- Last gear of a small wheel drive; it turns the axle.
- Driven by a moulded PA6 pinion: 12 teeth, module 0.8, 20° pressure angle, profile shift +0.3, axis 21.6 mm away. Ratio 3.5:1.
- Heights run from the gearbox's inner face. The pinion's teeth span 0.25 to 5.5. Above them, from 5.5, turns a wheel of 14.8 mm radius on the pinion's axis, in one piece with it. This piece has 0.25 mm of end play either way.
- Axle: steel, 4.95 mm, with a rolled knurl from 1 to 6.5. A bush housing begins at 7.
- The gearbox wall is 18.4 mm from the axle.
- Torque: 0.15 N m running at 84 rpm, 0.5 N m peak, both ways.
- Greased; damp rooms; the PA6 swells.
- 600,000 a year.

The ratio gives 42 teeth, shifted by −0.3 to keep the centre distance against the strengthened pinion. Acetal hardly swells in damp air and runs well against PA6. Together the two gears leave 0.28 module, 0.22 mm, of backlash for the pinion's swelling and moulding scatter.

The teeth and rim span 0.6 to 4.7 mm, which is 0.8 mm under the wheel above when both gears stand midway in their end play. Each can shift 0.25 mm toward the other, which leaves 0.3 mm free for tilt and moulding scatter. Up to 5.1 mm they could rub, with 0.1 mm of overlap; up to 4.9 mm they would have only 0.1 mm free, which a slight tilt uses up. At the peak the teeth carry 0.5 / 0.0168 = 30 N. With a form factor of 0.35 that is 30 / (4.1 × 0.8 × 0.35) = 26 MPa at the root.

A 2.2 mm web joins rim and hub, and the rim is about 2.4 mm thick under the teeth, so the sections cool alike and the gear stays round. The hub runs from 0.25 to 6.75 mm, which gives the knurl its full 5.5 mm of grip and leaves 0.25 mm of end play a side. Its bore is 0.09 mm under the axle's size. The knurl loads it with about 2.4 MPa of shear.

The part in build123d (millimetres):

```python
"""Axle gear."""

import math
from build123d import *

DRAFT = 0.5
TIGHT = 0.09
STAGES = ((0.5, 46), (0.6, 48), (0.8, 42))  # module and wheel of each stage
SHIFT, BACKLASH = 0.3, 0.28  # in modules: room for moulding scatter and for PA6 to swell
AXLE_D = 4.95


def polar(reach, angle, about=(0, 0)):
    return (about[0] + reach * math.cos(math.radians(angle)), about[1] + reach * math.sin(math.radians(angle)))


def disc(radius, at=(0, 0)):
    return Face(Wire.make_circle(radius, Plane((*at, 0))))


def prisms(sketch, z0, z1, draft=0.0, plane=Plane.XY):
    """The sketch, true to size at z0, drawn to z1 and narrowing on the way by its draft."""
    solids = []
    for face in [f for part in (sketch if isinstance(sketch, list) else [sketch]) for f in part.faces()]:
        solid = Solid.extrude(face.translate((0, 0, z0)), (0, 0, z1 - z0))
        if draft:
            walls = [f for f in solid.faces() if abs(f.normal_at().Z) < 0.5]
            solid = solid.draft(walls, Plane((0, 0, z0), z_dir=(0, 0, z1 - z0)), draft)
        solids.append(solid.moved(Location(plane)))
    return solids


def pad(sketch, root, tip, draft=DRAFT, plane=Plane.XY):
    """Adds the sketch from its root to its tip."""
    add(prisms(sketch, root, tip, draft, plane))


def pocket(sketch, floor, mouth, draft=DRAFT, plane=Plane.XY):
    """Cuts the sketch, true to size at its floor and widening toward its mouth."""
    add(prisms(sketch, floor, mouth, -draft, plane), mode=Mode.SUBTRACT)


def block(sketch, z0, z1, plane=Plane.XY):
    pad(sketch, z0, z1, 0, plane)


def pierce(sketch, z0, z1, plane=Plane.XY):
    pocket(sketch, z0, z1, 0, plane)


def tight(diameter, at=(0, 0), by=TIGHT):
    """The bore that grips a shaft or ring of this diameter."""
    return disc((diameter - by) / 2, at)


def spur(module, teeth, shift=0.0, gap_first=False):
    """Involute teeth of 20 degrees, with a tooth or a gap on the x axis."""
    pitch, pressure = module * teeth / 2, math.radians(20)
    base, tip, root = pitch * math.cos(pressure), pitch + module * (1 + min(shift, 0.2)), pitch - module * (1.25 - shift)
    involute = lambda a: math.tan(a) - a
    half = lambda r: math.degrees((math.pi / 2 + 2 * shift * math.tan(pressure) - BACKLASH / 2) / teeth + involute(pressure) - involute(math.acos(min(base / r, 1))))
    radii, edges = (root, (root + tip) / 2, tip), []
    for k in range(teeth):
        middle = 360 * (k + gap_first / 2) / teeth
        rise, fall = [polar(r, middle - half(r)) for r in radii], [polar(r, middle + half(r)) for r in radii[::-1]]
        edges += [Edge.make_three_point_arc(*rise), Edge.make_line(rise[2], fall[0]), Edge.make_three_point_arc(*fall), Edge.make_line(fall[2], polar(root, middle + 360 / teeth - half(root)))]
    return Face(Wire(edges))


GEAR_FROM = 0.25
LAST_FACE, LAST_TOP = 0.6, 4.7  # clear of the wheel above, through the end play of both gears

with BuildPart() as gear:
    block(spur(*STAGES[2], -SHIFT, True), LAST_FACE, LAST_TOP)
    pierce(disc(13.2) - disc(5), 2.8, LAST_TOP)
    block(disc(4.6), GEAR_FROM, 6.75)
    pierce(tight(AXLE_D), 0, 7)

result = gear.part
```
